A robot's tool tilts through 90°. An air cylinder's rod, cut as a rack of module 2, drives it through the toothed piece wanted here, with up to 35 N m. The rack's pitch line is 36 mm from the pivot's axis, and at rest the contact lies straight behind the pivot.

The piece is pressed on a 10 mm pivot pin. It sits in a yoke with 12.2 mm between the cheeks, and turns the yoke through two 5 mm pins, 11.5 mm from the axis: one toward the rack at rest, one below the pivot. The yoke's wall stands 10 mm in front of the axis, and a fixed roof 39.5 mm from it.

The stroke ends against shock absorbers, so the teeth see repeated knocks. We build 120 a year.

At 36 mm radius, module 2 gives 36 teeth, and a 90° tilt uses only a quarter of them. I keep the ten teeth from one end of that quarter to the other, and one more at each side, twelve in all. A full gear would run into the yoke's wall; the sector ends 8.7 mm past the axis and clears it by 1.3 mm. The tips, at 38 mm, clear the roof by 1.5 mm.

The sector is milled from quenched and tempered 42CrMo4 flat bar, 12 mm thick, then drilled and hobbed. Only the teeth are induction-hardened, for the knocks. The hub stays soft. Its pivot bore is ground afterwards, and its two pin holes are reamed together with the yoke's, so that hardening can't shift them.

The pins carry 35/(2 × 0.0115) ≈ 1.5 kN each, which presses on the hub with 1,520/(5 × 12) = 25 MPa. Between pin holes and pivot bore 4 mm of steel remain. The teeth are 0.06 mm thin for backlash.

The part in build123d (millimetres):

```python
"""Flip pinion. The origin is on the pivot's axis, halfway through the thickness; at rest x points to the rack and y up."""

from math import acos, atan, cos, pi, radians, sin, tan
from build123d import *

Z = Vector(0, 0, 1)
BASE = (Align.CENTER, Align.CENTER, Align.MIN)
PRESS = 0.02
FLIP_BACKLASH = 0.06
BEARING_6900 = (10, 22, 6, 13.8)
FLIP_MODULE = 2
FLIP_TEETH = 36
FLIP_W = 12
FLIP_R = FLIP_MODULE * FLIP_TEETH / 2
SECTOR_EDGE = (FLIP_R - 1.25 * FLIP_MODULE) * sin(radians(1.5 * 360 / FLIP_TEETH))  # the pinion keeps the ten teeth from one end of a quarter turn to the other, and one more each side
YOKE_PIN_R = 11.5


def block(xs, ys, zs, mode=Mode.ADD):
    with Locations((min(xs), min(ys), min(zs))):
        Box(*(max(span) - min(span) for span in (xs, ys, zs)), align=Align.MIN, mode=mode)


def both(width):
    return -width / 2, width / 2


def boss(points, way, d, length, mode=Mode.ADD):
    with Locations(*[Plane(Vector(point), z_dir=way) for point in points]):
        Cylinder(d / 2, length, align=BASE, mode=mode)


def bore(points, way, d, depth):
    boss(points, way, d, depth, Mode.SUBTRACT)


def gear_flank(module, teeth, backlash, helix=0, addendum=1, dedendum=1.25):
    """Root radius, and (radius, half angle of the tooth) up an involute flank of 20 degrees."""
    across = module / cos(radians(helix))
    pressure = atan(tan(radians(20)) / cos(radians(helix)))
    r = across * teeth / 2
    base, root, tip = r * cos(pressure), r - dedendum * module, r + addendum * module
    radii = [max(base, root) + (tip - max(base, root)) * (k / 5) ** 1.5 for k in range(6)]
    half = (pi * across / 2 - backlash) / (2 * r) + tan(pressure) - pressure
    return root, [(q, half - tan(acos(min(base / q, 1))) + acos(min(base / q, 1))) for q in radii]


def gear_face(module, teeth, backlash, **form):
    """A gear's outline, with a tooth on +x."""
    root, flank = gear_flank(module, teeth, backlash, **form)
    (foot, wide), (tip, narrow), step = flank[0], flank[-1], 2 * pi / teeth
    edges = []
    for k in range(teeth):
        at = lambda r, angle: Vector(r * cos(k * step + angle), r * sin(k * step + angle))
        edges += [Edge.make_spline([at(r, side * half) for r, half in flank]) for side in (-1, 1)]
        edges += [Edge.make_three_point_arc(at(tip, -narrow), at(tip, 0), at(tip, narrow)), Edge.make_three_point_arc(at(root, wide), at(root, step / 2), at(root, step - wide))]
        edges += [Edge.make_line(at(root, side * wide), at(foot, side * wide)) for side in (-1, 1) if foot > root]
    return Face(Wire(edges))


YOKE_PINS = [(YOKE_PIN_R, 0), (0, -YOKE_PIN_R)]
PIVOT_D = BEARING_6900[0]

with BuildPart() as pinion:
    extrude(gear_face(FLIP_MODULE, FLIP_TEETH, FLIP_BACKLASH), FLIP_W / 2, dir=Z, both=True)
    block((-SECTOR_EDGE, 2 * FLIP_R), (-2 * FLIP_R, SECTOR_EDGE), both(FLIP_W), Mode.INTERSECT)
    bore([(0, 0, -FLIP_W / 2)], Z, PIVOT_D - PRESS, FLIP_W)
    bore([(*pin, -FLIP_W / 2) for pin in YOKE_PINS], Z, 5 - PRESS, FLIP_W)

result = pinion.part
```
